A disk carrier slides into a steel server bay and must touch its roof, to earth itself and to close the gap against radio noise.

Datum: middle of the carrier frame's back face, y toward the server, z up.
- Bay roof: z = 14.6.
- Steel shield under this part: top face at z = 12.2, back face at y = 2.0. Its top has four slots, 8 mm wide, centred at x = -32, -16, 16 and 32, from y = -12.3 to -10.1. Its top's front edge is at y = -13.4 for x from -38.7 to -10.3 and from 11.7 to 38.8, and at y = -9.8 between these and on the left, out to x = -49.3.
- Screws of 2.2 mm through the shield's back at (-27.4, 7.3) and (31.2, 5).
- Contact over at least 80 mm of width, at many points; total push at most 50 N.
- It slides in and out without catching, and springs back each time.
- 1,000,000 a year.

Many light contacts in one piece mean a slit strip. I use 0.15 mm stainless spring steel (301), stamped and bent in a progressive die. It is 88 mm wide, with eleven fingers at 8 mm pitch.

Each finger arches from the shield's back over its top edge to a crest at z = 14.9, and the roof presses it down by 0.3 mm. Taken as a beam on two supports, 4.6 and 8.1 mm from the crest, a finger pushes with about 3.4 N, or at most 37 N for all. The bending stress is then about 360 MPa, moderate for hard 301.

Seven tips end level with the shield's top. Four of these rest on it and can slide as the arch flattens; the other three overhang its front edge by about 0.9 mm. The remaining four tips are longer and dip into its slots, below the surface. They have 0.3 mm on each side. For the rightmost of them this takes a trim of its own: the strip's right edge is at x = 36, just where the slot ends, and the play of the screw holes would be enough to set a tip of full width on the shield's top. So this tip is trimmed by 0.3 mm, to x = 35.7, from its end back to y = -8.8. Slits 0.6 mm wide part the fingers at crest and tip, and a band between the slits keeps them in line.

Two lugs reach down the shield's back to the screws, so the strip needs no fasteners of its own.

The part in FreeCAD (millimetres):

```python
"""Top fingers."""

import math

import FreeCAD as App
import Part
from FreeCAD import Vector


LEFT_SCREWS, RIGHT_SCREWS = ([(x, -z), (x, z)] for x, z in ((-27.4, 7.3), (31.2, 5)))  # x and z; the upper screw of each pair holds this part
FRAME_SCREWS = LEFT_SCREWS + RIGHT_SCREWS
FRAME_HOLE = 2.4
RAIL_T = 1.2
SHIELD_T = 0.8
SHIELD_BACK = RAIL_T + SHIELD_T
STRIP_T, FINGER_X, FINGERS, FINGER_PITCH, SLIT, TUCKED = 0.15, -52, 11, 8, 0.6, (2, 4, 8, 10)
FINGER_LINE = [(SHIELD_BACK + STRIP_T / 2, 2.2), (SHIELD_BACK + STRIP_T / 2, 12.9, 1), (-2.2, 15.2, 4), (-11.9, 11.85)]


def beside(line, offset, x):
    """Points along a line with rounded left-hand bends, moved to its right by offset."""
    corners = [Vector(x, *c[:2]) for c in line]
    ways = [(q - p).normalize() for p, q in zip(corners, corners[1:])]
    normals = [way.cross(Vector(1, 0, 0)) for way in ways]
    points = [corners[0] + normals[0] * offset]
    for i, (_, _, r) in enumerate(line[1:-1]):
        setback = r * math.tan(ways[i].getAngle(ways[i + 1]) / 2)
        start = corners[i + 1] - ways[i] * setback
        end = corners[i + 1] + ways[i + 1] * setback
        center = start - normals[i] * r
        middle = center + (normals[i] + normals[i + 1]).normalize() * (r + offset)
        points += [start + normals[i] * offset, middle, end + normals[i + 1] * offset]
    points.append(corners[-1] + normals[-1] * offset)
    return points


def bent_edges(p):
    """Three straight runs joined by two arcs."""
    return [
        Part.LineSegment(p[0], p[1]).toShape(),
        Part.Arc(p[1], p[2], p[3]).toShape(),
        Part.LineSegment(p[3], p[4]).toShape(),
        Part.Arc(p[4], p[5], p[6]).toShape(),
        Part.LineSegment(p[6], p[7]).toShape(),
    ]


def strip(line, t, x, amount):
    """Sheet of thickness t, bent along its middle line."""
    outer = beside(line, t / 2, x)
    inner = beside(line, -t / 2, x)[::-1]
    edges = bent_edges(outer)
    edges.append(Part.LineSegment(outer[-1], inner[0]).toShape())
    edges += bent_edges(inner)
    edges.append(Part.LineSegment(inner[-1], outer[0]).toShape())
    return Part.Face(Part.Wire(edges)).extrude(Vector(amount, 0, 0))


def slot(x0, x1, y0, y1):
    """Cutter through the bent top of the sheet."""
    return Part.makeBox(x1 - x0, y1 - y0, 6, Vector(x0, y0, 10))


left, right, screws = FINGER_X, FINGER_X + FINGERS * FINGER_PITCH, FRAME_SCREWS[1::2]
fingers = strip(FINGER_LINE, STRIP_T, left, right - left)

ends = [left - 1, *[x + s * 2.8 for x, _ in screws for s in (-1, 1)], right + 1]
for x0, x1 in zip(ends[::2], ends[1::2]):  # two lugs reach down to the frame screws
    gap = Part.makeBox(x1 - x0, 2, 8.9, Vector(x0, 1, 0))
    gap = gap.makeFillet(0.5, [e for e in gap.Edges if abs(e.tangentAt(e.FirstParameter).y) > 0.9])
    fingers = fingers.cut(gap)
for x, z in screws:
    fingers = fingers.cut(Part.makeCylinder(FRAME_HOLE / 2, 2, Vector(x, 1, z), Vector(0, 1, 0)))

for k in range(FINGERS):
    x = left + k * FINGER_PITCH
    if k not in TUCKED:
        fingers = fingers.cut(slot(x - SLIT / 2, x + FINGER_PITCH + SLIT / 2, -13, -10.65))
    if k:
        fingers = fingers.cut(slot(x - SLIT / 2, x + SLIT / 2, -13, -8.8))
        fingers = fingers.cut(slot(x - SLIT / 2, x + SLIT / 2, -4.6, 1))
fingers = fingers.cut(slot(right - SLIT / 2, right + SLIT / 2, -13, -8.8))  # the last tip, too, clears the end of its slot

result = fingers.removeSplitter()
Part.show(result)
```
